Mains and control signals enter an instrument cart through an enclosure under its tail. Design the body; two separate end walls, 1.5 mm thick, carry the connectors and close it. Datum: centre of the floor's underside.

- Above: a steel plate that closes the top, with M3 threads at x ±72, y ±14. The cart's rails leave 160 mm across.
- Overall length with both walls: 54 mm.
- Rear wall: a mains inlet, 51 x 31 mm and 25 deep with its tabs, beside two DIN sockets with flanges 19 x 29 mm. Front wall: an M12 cable gland.
- A partition will separate mains from signals.
- An M4 earth stud goes through the floor at (-2, -10).
- Plugging in: 50 N.
- It must contain live parts safely and come down for service. One a year.

Live parts inside call for metal that can be earthed and walls that can be welded shut. I fold the floor, both sides and two mounting flanges from one strip of 1.5 mm stainless, so only the end walls and the partition are left to weld.

The channel is 126 mm wide, which takes the inlet and both sockets side by side with a partition between. It is 48 mm high, to clear the 31 mm inlet and leave space for wires. Its length is 51 mm; the two walls make up the 54.

The flanges turn outward, 15 mm each, for 156 mm in all between the rails. Their 3.4 mm holes lie 9 mm outside the sides, so a screwdriver reaches them from below. Plugging in at 50 N, about 22 mm below the plate, loads each screw with some 20 N.

The floor has one 4.5 mm hole, for the earth stud. The strip is laser-cut and bent with 1.5 mm inside radii, flanges first.

CAD program (CadQuery, mm):

```python
"""Inlet box. A channel with two flanges, whose ends the welded walls close; z = 0 is the underside of its floor."""

import cadquery as cq

SIDES = (-1, 1)
CLEAR = {3: 3.4, 4: 4.5, 6: 6.6, 8: 9, 10: 11, 12: 13}  # clearance holes by thread
BOX_W = 126
BOX_L = 54
BOX_H = 48
BOX_T = 1.5
BOX_BEND = 1.5
BOX_FLANGE = 15
BOX_SCREWS = [(sx * (BOX_W / 2 + 9), sy * 14) for sy in SIDES for sx in SIDES]
EARTH_AT = (-2, -10)

outside, w = BOX_BEND + BOX_T, BOX_W / 2
half = [(w, 0), (w, BOX_H - BOX_T), (w + BOX_FLANGE, BOX_H - BOX_T), (w + BOX_FLANGE, BOX_H), (w - BOX_T, BOX_H), (w - BOX_T, BOX_T)]
box = (
    cq.Workplane("XZ")
    .polyline(half + [(-x, z) for x, z in reversed(half)])
    .close()
    .extrude(BOX_L / 2 - BOX_T, both=True)
)
for s in SIDES:
    for n, r in ((0, outside), (1, BOX_BEND), (4, outside), (5, BOX_BEND)):
        x, z = half[n]
        box = box.edges(cq.selectors.NearestToPointSelector((s * x, 0, z))).fillet(r)

earth = cq.Workplane("XY").pushPoints([EARTH_AT]).circle(CLEAR[4] / 2).extrude(BOX_T)
screws = cq.Workplane("XY", origin=(0, 0, BOX_H)).pushPoints(BOX_SCREWS).circle(CLEAR[3] / 2).extrude(-BOX_T)

result = box.cut(earth).cut(screws)
```
